When a cryogenic pump warms up, the gas it releases leaves through a relief valve beside the base plate. This part leads the gas there and carries the valve.

- Datum: the base's outer face. The base is 17 mm thick, with a 19.1 mm hole for this part.
- Melt water and loose charcoal can lie on the base's inner face when the inlet points up. The intake must be 20 mm above that face.
- The valve's axis is square to the hole's axis and 36 mm outside the datum. The valve's lower face is 43 mm from the hole's axis and has a 19.1 mm socket, 4 mm deep.
- The valve weighs 0.3 kg, centred 16 mm beyond its lower face. Its 12 mm spring washer hangs 1 mm below that face and needs gas space round it.
- 50 L/min of nitrogen at 65 °C; vacuum to 10⁻⁹ mbar.
- 600 a year.

One bent tube needs no joint between the vessel and the valve, so only its two ends have to be welded tight. I use 3/4-inch 304L tube, 19.05 mm outside and 15.85 mm inside, which slips into both 19.1 mm holes.

The long leg runs through the base and stands 20 mm proud inside as a standpipe, so water has to rise that far before it can run into the valve.

The bend has a 25 mm centreline radius and is made over a mandrel, which keeps so tight a bend round. It leaves 11 mm of straight tube outside the base and 18 mm below the valve, so both welds are on round tube.

At 50 L/min the gas moves at 833 cm³/s / 197 mm² = 4.2 m/s, and 84 mm² stays open round the spring washer. The valve's weight gives 3 N × 69 mm / 353 mm³ = 0.6 MPa at the base, so the 1.6 mm wall needs no bracket.

The model, in build123d:

```python
"""Elbow. The origin is where the hole's axis meets the valve's, 36 mm outside the base's outer face; x points out of the vessel and z toward the valve."""

from build123d import *

BASE_X = 351
BASE_T = 17
STANDPIPE = 20
PIPE_D = 19.05
PIPE_BORE = 15.85
RELIEF_X = 387
RELIEF_Z = 35
ELBOW_Z = -8
ELBOW_R = 25
SOCKET = 4


def bent_tube(d, inside, radius, *way):
    with BuildPart() as p:
        with BuildLine() as path:
            FilletPolyline(*way, radius=radius)
        with BuildSketch(Plane(way[0], z_dir=Vector(way[1]) - Vector(way[0]))):
            Circle(d / 2)
            Circle(inside / 2, mode=Mode.SUBTRACT)
        sweep(path=path.wire())
    return p.part


ELBOW = [(BASE_X - BASE_T - STANDPIPE - RELIEF_X, 0, 0), (0, 0, 0), (0, 0, RELIEF_Z + SOCKET - ELBOW_Z)]

result = bent_tube(PIPE_D, PIPE_BORE, ELBOW_R, *ELBOW)
```
